This part ties a front corner of a cleaning robot's plastic upper body to the steel shelf below it. From the M5 thread in an upright lug, whose face looks forward, the shelf's top lies 34 mm down, and the M6 insert in the body's floor has its seat 24 mm ahead and 33 mm up, on a surface that falls toward the front at 15 degrees. People lean on the robot's handle, which loads each stay with 150 N upright and 75 N fore and aft; the body must lift off with the stays still on it, and 3,000 are needed a year.

Two faces at an angle ask for one bent strip: an upright against the lug and a tab along the body's floor. The tab falls forward at 15 degrees, so the strip is bent through 105 degrees.

The upright's foot stands on the shelf, so the body's weight doesn't hang on the M5 screw. That screw goes in from the front; with it out, the body lifts away and takes the stay along.

S235, 24 mm wide and 4 mm thick, is enough. At the M5 hole the upright load gives 150 N × 21 mm and the fore and aft load 75 N × 31 mm, together 5.5 N·m. With 18.5 mm of width left, that is about 110 MPa.

It is laser cut with both holes, bent on the brake to a 4 mm inside radius and zinc plated. The tab runs 11 mm past the insert's screw.

CAD program (OpenSCAD, mm):

```openscad
/* Front stay. The front is -x, z is the height over the ground, and y = 0 is the middle of the strip's width; the M5 thread opens in the lug's face at x = -126, z = 554. */

$fn = 96;

INSERT_FLANGE = 1.5;
DECK_TILT = 15;
FLOOR_HEIGHT = 629;  // the body's floor rises backward at DECK_TILT
SHELF_Z = 520;
BRACKET_HOLE = 34;
STAY_THICK = 4;
STAY_WIDTH = 24;
FRONT_STAY = -150;
FRONT_UPRIGHT = -128;

LUG_HOLE_D = 5.5;
TAB_HOLE_D = 6.6;
TAB_END = 11;  // from the tab's hole to its end
BEND_RADIUS = STAY_THICK;  // inside of the bend

// Points (x, z) on the strip's middle line
along_tab = [cos(DECK_TILT), sin(DECK_TILT)];
across_tab = [-sin(DECK_TILT), cos(DECK_TILT)];
tab = [FRONT_STAY, FLOOR_HEIGHT + FRONT_STAY * tan(DECK_TILT)]
    - across_tab * (INSERT_FLANGE + STAY_THICK / 2);
corner = tab + along_tab * ((FRONT_UPRIGHT - tab.x) / along_tab.x);
end = tab - along_tab * TAB_END;

// The bend from the upright to the tab
bend = 90 + DECK_TILT;
middle_radius = BEND_RADIUS + STAY_THICK / 2;
bend_centre = corner - [middle_radius, middle_radius * tan(bend / 2)];

function arc(centre, r, from, to, steps = ceil($fn * bend / 360)) =
    [for (i = [0:steps])
        let (a = from + (to - from) * i / steps)
        centre + r * [cos(a), sin(a)]];

// From the shelf to the upper body's floor: an upright and a tab that lies along the floor.
module strip_profile() {
    polygon(concat(
        [[FRONT_UPRIGHT + STAY_THICK / 2, SHELF_Z]],
        arc(bend_centre, BEND_RADIUS + STAY_THICK, 0, bend),
        [end + across_tab * STAY_THICK / 2, end - across_tab * STAY_THICK / 2],
        arc(bend_centre, BEND_RADIUS, bend, 0),
        [[FRONT_UPRIGHT - STAY_THICK / 2, SHELF_Z]]
    ));
}

difference() {
    rotate([90, 0, 0])
        linear_extrude(height = STAY_WIDTH, center = true)
            strip_profile();

    // Screw to the lug
    translate([FRONT_UPRIGHT, 0, SHELF_Z + BRACKET_HOLE])
        rotate([0, 90, 0])
            cylinder(d = LUG_HOLE_D, h = 2 * STAY_THICK, center = true);

    // Screw to the upper body's floor
    translate([tab.x, 0, tab.y])
        rotate([0, -DECK_TILT, 0])
            cylinder(d = TAB_HOLE_D, h = 2 * STAY_THICK, center = true);
}
```
